An AGV's two-wheeled drive bogie swivels ±90° and rocks ±4° under its suspension, and this part is the joint. Heights are from the floor, on the swivel axis. A double-row bearing, 40 x 80 x 30.2 mm, has its lower face at 172. An encoder with a 38 mm bore sits from 211 to 234. Two 20 mm pins on a fore-and-aft axis at 130 rock in flanged bushes, 23 mm outside, 16.5 long, flange 1.5, between plates 72 mm apart. Wheel housings below reach 106.9 and should stop the rocking. Stop pins of 10 mm hang at radius 51, from 155 up. Two 10 mm and two 4 mm cables must pass from the bogie up through the joint. The wheels push up with about 1.2 kN and sideways with up to 900 N at the floor; raised, the bogie hangs from it. 120 a year.

The cables set the core: a 28 mm bore takes all four, and two side windows, 34 x 22 mm, let them in.

C45 is turned from bar. At the bearing's lower face, 900 N x 172 mm = 155 N m acts on 40 mm outside and 28 mm inside: 32 MPa. A 49 mm shoulder passes the wheels' push to the bearing, and a circlip above it carries the hanging weight. The bearing seat is ground.

The 80 mm head is milled to flats 68 mm apart, which leaves 0.5 mm beside each bush flange. Its bushes' seats are reamed through in line, with 1.5 mm chamfers for the flange radius. The head ends at 109.7, so its rim, at 40 mm radius, meets the housings after 2.8 mm, which is 4°.

A 10 mm radial hole at 159 holds a dog that meets the stop pins.

The model, in CadQuery:

```python
"""Kingpin."""

import cadquery as cq

ROCK_Z = 130
HEAD_FLAT = 34
DOG_Z = 159
DOG_D = 10
SWIVEL_BEARING_Z = 172
SWIVEL_BEARING_W = 30.2
SWIVEL_BEARING_TOP = SWIVEL_BEARING_Z + SWIVEL_BEARING_W
SWIVEL_TOP, KINGPIN_TOP = 209, 235
ENCODER_Z = SWIVEL_TOP + 2
ROCK_BUSH_D = 23
ROCK_BUSH_R = 1.5
CABLE_WINDOW, CABLE_WINDOW_Z = (34, 22), 136  # high enough for the motor cables to turn up the bore without touching an edge
LEAD_IN = 0.5
# Half the section, as radius and height, with a lead-in on each edge that stands out
KINGPIN = [
    (28 / 2 + LEAD_IN, 109.7),
    (80 / 2 - LEAD_IN, 109.7),
    (80 / 2, 109.7 + LEAD_IN),
    (80 / 2, 150 - LEAD_IN),
    (80 / 2 - LEAD_IN, 150),
    (66 / 2, 150),
    (66 / 2, 168 - LEAD_IN),
    (66 / 2 - LEAD_IN, 168),
    (49 / 2, 168),
    (49 / 2, SWIVEL_BEARING_Z - LEAD_IN),
    (49 / 2 - LEAD_IN, SWIVEL_BEARING_Z),
    (40.01 / 2, SWIVEL_BEARING_Z),
    (40.01 / 2, 208),
    (39.3 / 2, 208),
    (39.3 / 2, ENCODER_Z),
    (37.98 / 2, ENCODER_Z),
    (37.98 / 2, KINGPIN_TOP - LEAD_IN),
    (37.98 / 2 - LEAD_IN, KINGPIN_TOP),
    (28 / 2 + LEAD_IN, KINGPIN_TOP),
    (28 / 2, KINGPIN_TOP - LEAD_IN),
    (28 / 2, 109.7 + LEAD_IN),
]
KINGPIN_GROOVE = (37.5, SWIVEL_BEARING_TOP, 1.85)  # DIN 471

kingpin = cq.Workplane("XZ").polyline(KINGPIN).close().revolve(360, (0, 0), (0, 1))

groove_d, groove_z, groove_w = KINGPIN_GROOVE
groove = cq.Workplane("XY", origin=(0, 0, groove_z)).circle(42 / 2).circle(groove_d / 2).extrude(groove_w)
kingpin = kingpin.cut(groove)

flats = (
    cq.Workplane("XY", origin=(0, 0, ROCK_Z))
    .pushPoints([(-HEAD_FLAT - 5, 0), (HEAD_FLAT + 5, 0)])
    .box(10, 80, 60)
)
rock_bore = cq.Workplane("YZ", origin=(0, 0, ROCK_Z)).circle(ROCK_BUSH_D / 2).extrude(HEAD_FLAT + 1, both=True)
kingpin = kingpin.cut(flats).cut(rock_bore)
kingpin = kingpin.faces("<X or >X").edges("%CIRCLE").chamfer(ROCK_BUSH_R)

# the cables leave here
cable_window = cq.Workplane("XZ", origin=(0, 0, CABLE_WINDOW_Z)).slot2D(*CABLE_WINDOW, 90).extrude(80, both=True)
dog_hole = cq.Workplane("YZ", origin=(0, 0, DOG_Z)).circle(DOG_D / 2).extrude(35)

result = kingpin.cut(cable_window).cut(dog_hole)
```
